Floor of a four-wheeled court robot; it carries the wheel motors and everything above. Datum: x to the right and y to the rear from the middle of the wheels, z up from the court.
- Motors: faces at y = ±153, axes at x = ±232.5, z = 56; pilot 25, four M4 on a 35 circle at 45°. The axes must lie in line.
- Wheel middles at y = ±185. A hard set-down puts about 670 N on one wheel, up to 19 either side of its middle.
- Standing on the floor at z = 33: posts, M5 at (±153.5, −107 and 117); frame feet, M4 at (±41, −85 and 105); bulkheads, M4 at (±71, ±100). All are screwed from below.
- Four circuit boards at (±120, ±45), holes 68 x 60.
- A cover lies over it: underside at z = 93.5, ends at x = ±265.5, upper corners of radius 34.5 inside.
- At least 25 clear of the court, screws included.
- Water, felt and clay fall in between x = ±61.
- 2,000 a year.

The motors need two stiff, parallel walls and the rest needs a floor, so one laser-cut blank of 5052-H32 is folded into a channel.

The wheel's force acts up to 48 mm outside the wall: 670 × 48 = 32 N m. Spread over about 80 mm of fold, 3 mm sheet sees 32,000/(80 × 9/6) = 267 MPa, above its yield of about 193, so the worst set-down may leave a small set. With the force at the wheel's middle it sees 162; 2 mm sheet would see about 364 even there.

Folding strays more than the motors allow, so pilot and screw holes are drilled afterwards, through both walls in line. The twelve floor screws are countersunk; the M5 countersinks take 2.85 mm of the 3 mm. That keeps the full 30 mm under the floor. The M5 heads are 3.1 mm high and reach 0.1 out of its top, so the posts' threads start in a countersink 6.5 wide.

Inside bend radius equals the sheet. The walls' upper corners are rounded to 34.5 to follow the cover. A row of 27 slots, 40 x 4, drains the middle; the boards stand outside it.

CAD program (FreeCAD, mm):

```python
"""Tray."""

import math
import FreeCAD as App
import Part
from FreeCAD import Vector

CLEAR = {3: 3.4, 4: 4.5, 5: 5.5}  # ISO 273, medium
STANDOFF = {3: 4.2, 4: 7.1}  # self-clinching standoffs: barrel
SUNK_HEAD = 2.24  # ISO 10642: head diameter over thread diameter
GROUND_CLEARANCE = 30
DECK_X, DECK_Y, DECK_Z = 267, 156, 95  # half width, half depth, top
DECK_T = 1.5
DECK_R = 36
TRAY_T = 3
FLOOR_Z = GROUND_CLEARANCE + TRAY_T
BULKHEAD_SCREWS = (71, 100)
VENT = (40, 4, 10)  # length, width and pitch of the drain slots
WHEEL_R = 56
WHEEL_X = 232.5
DRIVE_PILOT = 25
DRIVE_BOLTS = 35
BODY_X = 161
BODY_Y = 5
SKIN_T = 1.5
POST = 12
POST_Y = 112
POST_X = BODY_X - SKIN_T - POST / 2
FOOT_SCREWS = (41, (-85, 105))
DRIVER_HOLES = (68, 60)
WHEEL_DRIVER_AT = (120, 45)
SIDES = (-1, 1)


def polar(radius, angle):
    return Vector(radius * math.cos(math.radians(angle)), radius * math.sin(math.radians(angle)), 0)


def circle_of(diameter, count, start=0):
    return [tuple(polar(diameter / 2, start + 360 * k / count))[:2] for k in range(count)]


def corners_of(size, middle=(0, 0)):
    return [(middle[0] + x * size[0] / 2, middle[1] + y * size[1] / 2) for x in SIDES for y in SIDES]


def slot(length, width, height, at):
    """A slot along x, rounded at both ends, standing on its middle point."""
    a, r = (length - width) / 2, width / 2
    wire = Part.Wire([
        Part.LineSegment(Vector(-a, -r, 0), Vector(a, -r, 0)).toShape(),
        Part.Arc(Vector(a, -r, 0), Vector(a + r, 0, 0), Vector(a, r, 0)).toShape(),
        Part.LineSegment(Vector(a, r, 0), Vector(-a, r, 0)).toShape(),
        Part.Arc(Vector(-a, r, 0), Vector(-a - r, 0, 0), Vector(-a, -r, 0)).toShape(),
    ])
    return Part.Face(wire).extrude(Vector(0, 0, height)).translated(at)


def sunk_hole(radius, head_radius, depth, at):
    """A hole going up from its 90 degree countersink."""
    sink = head_radius - radius
    cone = Part.makeCone(head_radius, radius, sink, at)
    return cone.fuse(Part.makeCylinder(radius, depth - sink, at + Vector(0, 0, sink)))


POSTS = [(x * POST_X, BODY_Y + y * POST_Y) for x in SIDES for y in SIDES]
CORNERS = {"front left": (-1, -1), "front right": (1, -1), "rear left": (-1, 1), "rear right": (1, 1)}
WHEEL_DRIVERS = [(x * WHEEL_DRIVER_AT[0], y * WHEEL_DRIVER_AT[1]) for x, y in CORNERS.values()]
FEET = [(x * FOOT_SCREWS[0], y) for x in SIDES for y in FOOT_SCREWS[1]]
BULKHEAD_BOLTS = corners_of([2 * v for v in BULKHEAD_SCREWS])
TRAY_SCREWS = {5: POSTS, 4: FEET + BULKHEAD_BOLTS}  # with these twelve out, the tray comes off with its wheels, motors and drivers
drilled = True

half, top = DECK_X - DECK_T, DECK_Z - DECK_T
corners = [(-DECK_Y, top), (-DECK_Y, GROUND_CLEARANCE), (DECK_Y, GROUND_CLEARANCE), (DECK_Y, top), (DECK_Y - TRAY_T, top),
           (DECK_Y - TRAY_T, FLOOR_Z), (TRAY_T - DECK_Y, FLOOR_Z), (TRAY_T - DECK_Y, top)]
profile = Part.makePolygon([Vector(-half, y, z) for y, z in corners + corners[:1]])
tray = Part.Face(profile).extrude(Vector(2 * half, 0, 0))
for z, radius in ((GROUND_CLEARANCE, 2 * TRAY_T), (FLOOR_Z, TRAY_T)):
    bends = [e for e in tray.Edges if e.BoundBox.XLength > half and abs(e.CenterOfMass.z - z) < 0.01]
    tray = tray.makeFillet(radius, bends)
ends = [e for e in tray.Edges
        if abs(e.CenterOfMass.z - top) < 0.01 and abs(abs(e.CenterOfMass.x) - half) < 0.01]
tray = tray.makeFillet(DECK_R - DECK_T, ends)

holes = [Part.makeCylinder(STANDOFF[3] / 2, TRAY_T, Vector(x, y, GROUND_CLEARANCE))
         for at in WHEEL_DRIVERS for x, y in corners_of(DRIVER_HOLES, at)]
for k in range(27):  # drain for water, felt and clay, between the bulkheads
    holes.append(slot(VENT[0], VENT[1], TRAY_T, Vector(0, (k - 13) * VENT[2], GROUND_CLEARANCE)))
tray = tray.cut(holes)

if drilled:  # the motor seats are drilled after folding
    holes = []
    for side in SIDES:
        seat = Vector(side * WHEEL_X, -DECK_Y, WHEEL_R)
        holes.append(Part.makeCylinder(DRIVE_PILOT / 2, 2 * DECK_Y, seat, Vector(0, 1, 0)))
        for x, z in circle_of(DRIVE_BOLTS, 4, 45):
            holes.append(Part.makeCylinder(CLEAR[4] / 2, 2 * DECK_Y, seat + Vector(x, 0, z), Vector(0, 1, 0)))
    for d, points in TRAY_SCREWS.items():  # sunk, to keep the ground clearance
        for x, y in points:
            holes.append(sunk_hole(CLEAR[d] / 2, SUNK_HEAD * d / 2, TRAY_T, Vector(x, y, GROUND_CLEARANCE)))
    tray = tray.cut(holes)

result = tray
Part.show(result)
```
